Twelve stator teeth of a servo motor, built up from sheets to a stack 126 mm long, must take finished coils from outside and then slide endwise into a yoke ring heated to 150 °C. From the motor's axis, the bore is 108 mm in diameter; each coil with its film leaves an opening 15.5 mm wide that starts at 57.1 mm radius, and the yoke's notches are 15.3 mm wide with their floor at 78.53 mm. Each tooth carries about 2.8 mWb that alternates at up to 267 Hz, the bore must stay round while the coils go on, and 1,080,000 sheets are needed a year.

At 267 Hz eddy currents matter, so the sheet is 0.35 mm M270-35A. At over a million a year it is stamped, from strip that carries a bonding varnish, and the stack is baked into one body.

The teeth are straight and 15 mm wide, with no head at their outer end. Coils slide over them with 0.25 mm a side, and the yoke's notches leave 0.15 mm. The flux density is 2.8 mWb / (15 x 126 mm²) = 1.5 T. The ends stop at 78.5 mm, 0.03 mm short of the notch floor for the bond, and their corners are rounded to 0.5 mm. While the teeth slide in, the yoke's heat widens that gap by about 78.5 mm x 0.000012/K x 130 K = 0.12 mm, to 0.15 mm.

At the bore the teeth widen into shoes joined by bridges 0.7 mm thick and 4 mm wide. These keep all twelve teeth in one piece and the bore round. Each bridge leaks about 2 T x 0.7 x 126 mm² = 0.18 mWb, some 6 % of a tooth's flux.

CAD program (build123d, mm):

```python
"""Star lamination."""

import math
from build123d import *

BORE_D = 108
SHEET = 0.35
TEETH = 12
TOOTH_W = 15
TOOTH_ROOT = 57
TOOTH_END = 78.5
TOOTH_PITCH = 360 / TEETH
BRIDGE_W = 4
BRIDGE_T = 0.7


def turned(point, angle):
    """The point (x, y), turned about the origin."""
    c, s = math.cos(math.radians(angle)), math.sin(math.radians(angle))
    return (point[0] * c - point[1] * s, point[0] * s + point[1] * c, *point[2:])


def outline(points, plane=Plane.XY):
    """A sketch through corners (u, v) or (u, v, radius)."""
    with BuildSketch(plane) as sketch:
        with BuildLine():
            Polyline([p[:2] for p in points], close=True)
        make_face()
        for u, v, radius in (p for p in points if len(p) == 3):
            fillet(sketch.vertices().sort_by_distance((u, v))[0], radius)
    return sketch.sketch


HALF_PITCH = TOOTH_PITCH / 2


def repeated(half, count):
    """The corners of a ring of count like sectors, from those on one side of a sector's middle."""
    sector = [(x, -y, *r) for x, y, *r in reversed(half)] + half
    return [turned(p, k * 360 / count) for k in range(count) for p in sector]


STAR_EDGE = repeated([(TOOTH_END, TOOTH_W / 2, 0.5), (TOOTH_ROOT, TOOTH_W / 2), turned((BORE_D / 2 + BRIDGE_T, -BRIDGE_W / 2), HALF_PITCH)], TEETH)

with BuildPart() as lamination:
    extrude(outline(STAR_EDGE), SHEET)
    Hole(BORE_D / 2)

result = lamination.part
```
